The terminal box of a pump motor has to keep out water jets (IP55), and this piece seals its lid. The box rim is 80 mm square outside with 4.5 mm corner radii, and its walls are 2.5 mm thick. In each corner a screw post fills a square of 8.5 mm, measured from the outer sides. Four M4 screws pass through at the corners of a 71 mm square, centred on the box. The lid has a flat land over the same rim and touches nothing else, so the screws, at 0.6 N m, squeeze only this seal. The box stands in warm, damp plant rooms and is opened whenever the wiring is changed. 20,000 are needed a year.

Warm, damp air and repeated opening suit EPDM. A flat shape cut from 1.5 mm sheet on a steel-rule die needs hardly any tooling. The screws squeeze it to about 1.2 mm, a fifth of its thickness, which takes up small errors in two cast faces.

The outline follows the rim, 80 mm square. A strip as narrow as the 2.5 mm wall would be flimsy to cut and to lay in place, so the inner edge goes 0.7 mm further in and the sides are 3.2 mm wide.

In the corners the gasket widens over the screw posts and runs all round each screw. No water can then follow a thread into the box. The holes are 4.2 mm, close round the M4 screws, so the gasket cannot shift once they are in. Beside them 2.4 mm of rubber is left toward the outside, the narrowest place.

The part in OpenSCAD (millimetres):

```openscad
// Lid gasket.

$fn = 96;

BOX_SIZE = 80;
BOX_R = 4.5;
BOX_WALL = 2.5;
LID_SCREW_AT = 35.5;
GASKET_T = 1.5;
BOX_POST = 8.5;
eps = 0.01;

module rounded_square(size, r) {
    offset(r = r) square(size - 2 * r, center = true);
}

module at_corners(d) {
    for (x = [-d, d], y = [-d, d])
        translate([x, y]) children();
}

// The mouth of the terminal box, between its four screw posts.
module box_opening(inset = 0, post = BOX_POST) {
    r = 1.6 - inset;
    offset(r = r) offset(delta = -r)
        difference() {
            square(BOX_SIZE - 2 * (BOX_WALL + inset), center = true);
            at_corners(BOX_SIZE / 2)
                rounded_square(2 * (post + inset), BOX_POST - BOX_R + inset);
        }
}

translate([0, 0, -GASKET_T / 2])
    linear_extrude(height = GASKET_T)
        difference() {
            rounded_square(BOX_SIZE, BOX_R);
            box_opening(0.7);
            at_corners(LID_SCREW_AT) circle(r = 2.1);
        }
```
